- The moving part of a patrol robot's mast: it slides up 300 mm and carries the camera head.
- Datum: the floor and the mast's axis, mast lowered.
- Outside: a fixed square tube, 144 mm inside, ending at 1,082 mm. Its four guide pads are centred at 1,062 mm and faced to suit.
- Four more pads, 60 x 40 mm, ride on this part, centred at 524 mm. Each has two M3 screws 40 mm apart, which reach 3 mm beyond the pad's seat.
- Inside: a lift actuator. Its foot reaches 55 mm off the axis up to 511 mm, and its motor 51 mm up to 575 mm.
- Top: a 10 mm aluminium plate, 122 mm square, at 1,084 mm, takes the head.
- Load: about 110 N of weight, and a side push taken as 100 N at 1,579 mm with the mast up.
- Rain runs down it.
- 100 a year.

Room decides this size, not strength. Lowered, the column must pass over the actuator's foot, 55 mm off the axis. It must also leave space for pads inside a 144 mm tube. A 125 mm square tube with 3 mm walls clears the foot by 4.5 mm and leaves 9.5 mm a side for the pads.

The side push acts 517 mm above the upper pads: 51.7 Nm on a section of 58,000 mm³, or 0.9 MPa. The 3 mm wall is there for the eight M3 threads, which hold the lower pads.

The tube runs from 500 to 1,084 mm. With the mast up, the two sets of pads are still 238 mm apart, which keeps the head steady.

It is 6061-T6, sawn and tapped. The top plate is welded on, and powder coat follows with the threads masked.

The part in CadQuery (millimetres):

```python
"""Column."""

import cadquery as cq

COLUMN = 125
TUBE_WALL = 3
TUBE_R = 5
COLUMN_LOW = 500
COLUMN_TOP = 1084
TUBE_TOP = 1082
PAD_SCREWS = 20
PADS_Z = (COLUMN_LOW + 24, TUBE_TOP - 20)


def box_tube(size, wall, low, high, radius):
    inner = size - 2 * wall
    bore = (
        cq.Workplane("XY", origin=(0, 0, low))
        .rect(inner, inner)
        .extrude(high - low)
        .edges("|Z")
        .fillet(radius - wall)
    )
    return (
        cq.Workplane("XY", origin=(0, 0, low))
        .rect(size, size)
        .extrude(high - low)
        .edges("|Z")
        .fillet(radius)
        .cut(bore)
    )


def pad_screws(plane, z, diameter):
    """Drills for the pad screws, through the two opposite walls that face along the plane's normal."""
    return (
        cq.Workplane(plane, origin=(0, 0, z))
        .pushPoints([(-PAD_SCREWS, 0), (PAD_SCREWS, 0)])
        .circle(diameter / 2)
        .extrude(COLUMN, both=True)
    )


column = (
    box_tube(COLUMN, TUBE_WALL, COLUMN_LOW, COLUMN_TOP, TUBE_R)
    .cut(pad_screws("YZ", PADS_Z[0], 3))
    .cut(pad_screws("XZ", PADS_Z[0], 3))
)

result = column
```
